An X-ray detector box on a chest stand needs a carrier behind it, and patients lean on the box with up to 500 N. From the box's middle, its M5 screws are 241 mm up and down and 154 to each side. Welded behind the carrier are a tilting bracket near the middle, two upright ribs 460 mm long at 138 mm to each side, and two cross ribs between them, all 25 mm deep. A hand control hangs 220 mm to one side, on M4 screws 9 and 83 mm below the middle and an M6 screw 224 below. Cables pass at 110 below and 60 to the other side, and behind the hand control at 46 below, through 20 mm grommets in the box. All of it is counterweighted, so keep it light.

The ribs give the depth that resists bending, so the plate only has to tie them together and spread the load to the box's screws. 4 mm of S235 is enough for that and still welds without burning through.

I start from the four screws. Each gets an arm 35 mm wide at its end, which takes in both the screw at 154 mm and the upright rib at 138, so the rib ends right beside the screw that loads it. Between the arms the plate is cut back to a 300 mm waist, where nothing is fastened.

One side is different: below the middle the plate widens to 242 mm from centre, so the hand control's three screws clamp through steel and not just through the box's thin sheet.

The two cable holes are 26 mm, which clears the rims of the 20 mm grommets. The plate measures 506 x 410 mm, is laser-cut in one pass and is coated after welding.

The part in CadQuery (millimetres):

```python
"""Detector back. Four arms for the box's screws; one is widened to carry the hand control.

The origin is at the box's middle: x points down, y to the side away from the hand control, and z = 0 lies against the box.
"""

import cadquery as cq

BOTH = (1, -1)
CLEAR = {3: 3.4, 4: 4.5, 5: 5.5, 6: 6.6, 8: 9, 10: 11}
BUCKY_PORT_D = 20
BUCKY_HOLES = (241, 154)
BUCKY_PORT = (110, 60)
BACK_PLATE_T = 4
POD = (88, 40, 252)
POD_AT = (46, -220)
POD_SCREWS = 37
POD_GRIP_X = 224


def four(x, y):
    return [(a * x, b * y) for a in BOTH for b in BOTH]


def mirrored(half):
    """Corners of one side, followed by their images in the y axis."""
    return half + [(-p[0], *p[1:]) for p in reversed(half) if p[0]]


POD_HOLES = [(POD_AT[0] + side * POD_SCREWS, POD_AT[1]) for side in BOTH]

x, y, side = BUCKY_HOLES[0] + 12, BUCKY_HOLES[1] + 14, POD_AT[1] - POD[1] / 2 - 2

# Corners (x, y, radius)
corners = [(-x, -y, 8), (-60, -y, 20), (-10, side, 10), (x, side, 8),
           *mirrored([(x, 35 - y, 10), (150, -60, 30), (150, 60, 30), (x, y - 35, 10), (x, y, 8)])]

part = cq.Workplane("XY").polyline([p[:2] for p in corners]).close().extrude(-BACK_PLATE_T)
for px, py, radius in corners:
    part = part.edges(cq.selectors.NearestToPointSelector((px, py, -BACK_PLATE_T / 2))).fillet(radius)

result = (
    part.faces(">Z").workplane(origin=(0, 0, 0))
    .pushPoints(four(*BUCKY_HOLES)).hole(CLEAR[5])
    .pushPoints(POD_HOLES).hole(CLEAR[4])
    .pushPoints([(POD_GRIP_X, POD_AT[1])]).hole(CLEAR[6])
    .pushPoints([BUCKY_PORT, POD_AT]).hole(BUCKY_PORT_D + 6)
)
```
